Please design the seat for a front castor of a 600 kg warehouse robot.

Datum: the castor's swivel axis and the top of the steel chassis floor. The castor's mounting face is 58 mm up; its plate is 100 mm across and 85 mm long, with clearance holes for M8 at 80 × 60 mm. Below it the twin wheels sweep a radius of 73 mm, through a round well of 158 mm in the floor. A steel cross wall, 66 mm high, stands 78 mm behind the axis. Leads cross 46 mm ahead of it. The neighbouring castor's axis is 220 mm to the side.

An electronics tray lies on top, with fixing points 62 mm to each side, 24 mm ahead and 52 mm behind the axis.

The floor pushes up with 2.4 kN, or 4.8 kN while the other castor hangs over a hollow, up to 34 mm off the axis. 400 a year, indoors.

The castor must swing freely under its seat, so I bridge it: a strip of 8 mm S235, cut by laser and bent into a U, with both legs welded to the floor and the rear edge to the wall. The legs are 156 mm apart inside, 5 mm clear of the wheels on each side.

The strip is 118 mm wide, from 40 mm ahead of the axis back to the wall. If the legs gave no fixity, the load and its 34 mm offset would bend the top with 98 + 41 = 139 Nm. That is 111 MPa; with the other castor over a hollow it is about 220, still under the steel's yield of 235.

Four M8 threads use the full 8 mm, so the castor is screwed from below without nuts. Four M4 threads hold the tray. The bends have a 12 mm inner radius and begin 66 mm from the axis, just outside the M4 holes. That leaves 2 mm beside each hole, and bending would pull it out of round, so these four are drilled and tapped after the strip is bent.

The part in build123d (millimetres):

```python
"""Castor tower. The swivel axis is at x = y = 0, and ahead is -y; z = 0 is the ground, 32 mm below the top of the chassis floor."""

from build123d import *

CLEARANCE = 24
BASE_T = 8
FLOOR = CLEARANCE + BASE_T
CASTOR_H = 90
CASTOR_BOLTS = (40, 30)
TOWER_T, TOWER_BEND, TOWER_HALF, TOWER_FORE, TOWER_AFT, TOWER_TAPS = 8, 12, 78, 40, 78, [(x, y) for x in (-62, 62) for y in (-24, 52)]
TOWER_TOP = CASTOR_H + TOWER_T


def corners(x, y):
    return [(sx * x, sy * y) for sx in (-1, 1) for sy in (-1, 1)]


def folded(line, thickness, width, radius=None):
    """A strip bent square along its middle line (x, z); its inner radius is one thickness, unless given."""
    with BuildPart() as p:
        with BuildSketch(Plane.XZ):
            with BuildLine():
                FilletPolyline(*line, radius=(radius or thickness) + thickness / 2)
                offset(amount=thickness / 2, side=Side.BOTH, kind=Kind.INTERSECTION)
            make_face()
            for (a, b) in ((line[0], line[1]), (line[-1], line[-2])):
                way = (Vector(a) - Vector(b)).normalized()
                with Locations(Vector(a) + way * thickness):
                    Rectangle(2 * thickness, 2 * thickness, mode=Mode.SUBTRACT)
        extrude(amount=width / 2, both=True)
    return p.part


TOWER_LINE = [(s * (TOWER_HALF + TOWER_T / 2), z) for s, z in ((-1, FLOOR), (-1, CASTOR_H + TOWER_T / 2), (1, CASTOR_H + TOWER_T / 2), (1, FLOOR))]
TOWER_W, TOWER_SHIFT = TOWER_FORE + TOWER_AFT, (TOWER_AFT - TOWER_FORE) / 2

with BuildPart() as p:
    with Locations((0, TOWER_SHIFT, 0)):
        add(folded(TOWER_LINE, TOWER_T, TOWER_W, TOWER_BEND))
    with Locations([(x, y, TOWER_TOP) for x, y in corners(*CASTOR_BOLTS)]):
        Hole(4, TOWER_T)
    with Locations([(x, y, TOWER_TOP) for x, y in TOWER_TAPS]):
        Hole(2, TOWER_T)

result = p.part
```
